Three phase wires leave a motor's aluminium frame through a milled window, and its edge must not cut them. The same piece closes the window while the winding behind it is potted with resin.

Datum: the frame's outer flat, at the window's middle. The window is 4.4 mm along the shaft and 16 mm across, with 2 mm corner radii. The wall is 2.5 mm thick at the middle and thicker toward the sides. Nothing may stand into the bore. The wires are 1.5 mm thick, 5.8 mm apart across the shaft, and pass straight out 0.8 mm behind the middle. A cover's sealing rib begins 2.4 mm behind the middle.

The windings beside it are rated for 155 °C. Make 100,000 a year.

At up to 155 °C beside the windings NBR would harden, so this one is pressed in silicone.

The plug is 4.6 × 16.2 mm, 0.2 mm larger than the window each way, so it holds itself in and keeps the resin back. It reaches 2.4 mm into a wall that is 2.5 mm thick at its thinnest, and stays out of the bore.

A lip stops it from being pushed through. The cover's rib is only 0.1 mm behind the plug, so the lip cannot run all round. It stands out at the two ends only, 1.2 mm past the window and 0.8 mm high.

Three 1.5 mm holes fit the wires closely at their 5.8 mm pitch. They lie 0.8 mm behind the middle, so each wire goes straight through, with 0.75 mm of rubber between it and the plug's rear side.

The model, in build123d:

```python
"""Window grommet. Keeps the phase wires off the edge of the frame's window. Origin: on the frame, in the window's middle"""

from build123d import *

LAMINATIONS = 62
LAM_T = 0.35
STACK = LAMINATIONS * LAM_T
STACK_Z = -19                       # front face of the stator's laminations; Z runs from the motor's flange face, negative to the rear
STACK_REAR = STACK_Z - STACK
BOARD_REST_H = 4.9
RING_BOARD_T = 0.8
RING_BOARD_Z = STACK_REAR - BOARD_REST_H
PHASE_PITCH = 5.8
WINDOW_W, WINDOW_L, WINDOW_Z, WINDOW_R = 16, 4.4, -46.4, 2        # the phase wires leave the frame here
WINDOW_BUSH_L, WINDOW_LIP, WINDOW_LIP_T, WINDOW_SQUEEZE = 2.4, 1.2, 0.8, 0.2
POWER_WIRE_D = 1.5
WIRE_Z = RING_BOARD_Z - RING_BOARD_T - POWER_WIRE_D / 2 - 0.05

with BuildPart() as grommet:
    for ends, height in ((WINDOW_SQUEEZE / 2, -WINDOW_BUSH_L), (WINDOW_LIP, WINDOW_LIP_T)):
        with BuildSketch():
            RectangleRounded(WINDOW_L + WINDOW_SQUEEZE, WINDOW_W + 2 * ends, WINDOW_R + WINDOW_SQUEEZE / 2)
        extrude(amount=height)
    with Locations((WIRE_Z - WINDOW_Z, 0)), GridLocations(0, PHASE_PITCH, 1, 3):
        Hole(POWER_WIRE_D / 2)

result = grommet.part
```
